The wheels of our window robot are ABS, moulded round a core that you are to design. The core passes the drive torque from a steel shaft into the plastic: 1.6 N·m at peak, both ways.

Datum: the lower face of the shaft's bearing, measured downward. The bearing's inner ring is 8 mm in bore and 10.6 mm outside; only this ring may be touched. Above the bearing, a collar on the shaft rests on the same ring. The shaft is round, 8 mm, down to 2.2 mm. From there to its end at 10.2 mm it is a 6 mm hexagon. An M3 thread in that end takes a screw with a 7 mm washer.

The wheel's plastic boss is 19 mm across and lies from 4.7 to 12.2 mm.

The wheel must run true and come off for service. Water gets in. Volume: 200,000 a year.

A 6 mm hexagon gives soft plastic very little lever, so the core is metal and hands the torque on at a larger radius. Die-cast zinc forms the hexagon, bore and ribs in one shot.

Ten ribs reach out to 7.5 mm radius and are 4 mm high. At a mean radius of 6.4 mm the peak torque makes 250 N, spread over about 88 mm² of rib flank: roughly 3 MPa on the ABS. The ribs end short of the boss at top and bottom, so the plastic also locks the core lengthwise.

The top is about 10.4 mm across, just inside the outline of the bearing's inner ring, and bears on nothing else. The hexagon's pocket ends 0.3 mm beyond the shaft, over a 1.7 mm floor with a hole for the screw. The screw therefore pulls the core up against the ring, metal on metal, and the wheel runs true.

The hexagon tapers for the casting pin and is snug only at its foot.

The part in CadQuery (millimetres):

```python
"""Wheel hub. The wheel is moulded round it. The screw draws it against the bearing's inner ring, metal on metal.

Z points up, and the bearing's lower face, from which the brief measures downward, lies at z = 21.2.
"""

import math
import cadquery as cq

WALL = 2.0
DRAFT = 1.0
WHEEL_HUB_D, HUB_RIBS, HUB_RIB_R, HUB_RIB_Z = 10.6, 10, 7.5, (10.8, 14.8)  # the zinc hub's ribs press on the ABS with 3 MPa at the peak torque
SHAFT_D = 8.0
SHAFT_Z = 11.0
JOURNAL_Z = 19.0
LOW_BEARING_Z = 21.2
WHEEL_HEX = 6.0

HUB_FOOT_Z = SHAFT_Z - WALL


def hub_body():
    r = WHEEL_HUB_D / 2
    foot_r = r - (HUB_RIB_Z[0] - HUB_FOOT_Z) * math.tan(math.radians(DRAFT))
    top_r = r - (LOW_BEARING_Z - HUB_RIB_Z[0]) * math.tan(math.radians(0.6))
    body = (
        cq.Workplane("XZ")
        .polyline([(0, HUB_FOOT_Z), (foot_r, HUB_FOOT_Z), (r, HUB_RIB_Z[0]), (top_r, LOW_BEARING_Z), (0, LOW_BEARING_Z)])
        .close()
        .revolve(360, (0, 0, 0), (0, 1, 0))
    )
    rib = (
        cq.Workplane("XY", origin=(0, 0, HUB_RIB_Z[0]))
        .center((r - 1 + HUB_RIB_R) / 2, 0)
        .rect(HUB_RIB_R - r + 1, 1.8)
        .extrude(HUB_RIB_Z[1] - HUB_RIB_Z[0], taper=DRAFT)
    )
    for i in range(HUB_RIBS):
        body = body.union(rib.rotate((0, 0, 0), (0, 0, 1), i * 360 / HUB_RIBS))
    return body


# snug on the shaft at its foot
hex_socket = (
    cq.Workplane("XY", origin=(0, 0, JOURNAL_Z))
    .polygon(6, (WHEEL_HEX + 0.2) / math.cos(math.radians(30)))
    .extrude(SHAFT_Z - 0.3 - JOURNAL_Z, taper=0.55)
)
journal_seat = (
    cq.Workplane("XY", origin=(0, 0, JOURNAL_Z - 0.3))
    .circle((SHAFT_D + 0.1) / 2)
    .extrude(LOW_BEARING_Z - JOURNAL_Z + 0.3)
)
screw_hole = cq.Workplane("XY", origin=(0, 0, HUB_FOOT_Z)).circle(3.4 / 2).extrude(WALL)

result = (
    hub_body()
    .cut(hex_socket)
    .cut(journal_seat)
    .cut(screw_hole)
    .faces(">Z")
    .edges(cq.selectors.RadiusNthSelector(0))
    .chamfer(0.3)
)
```
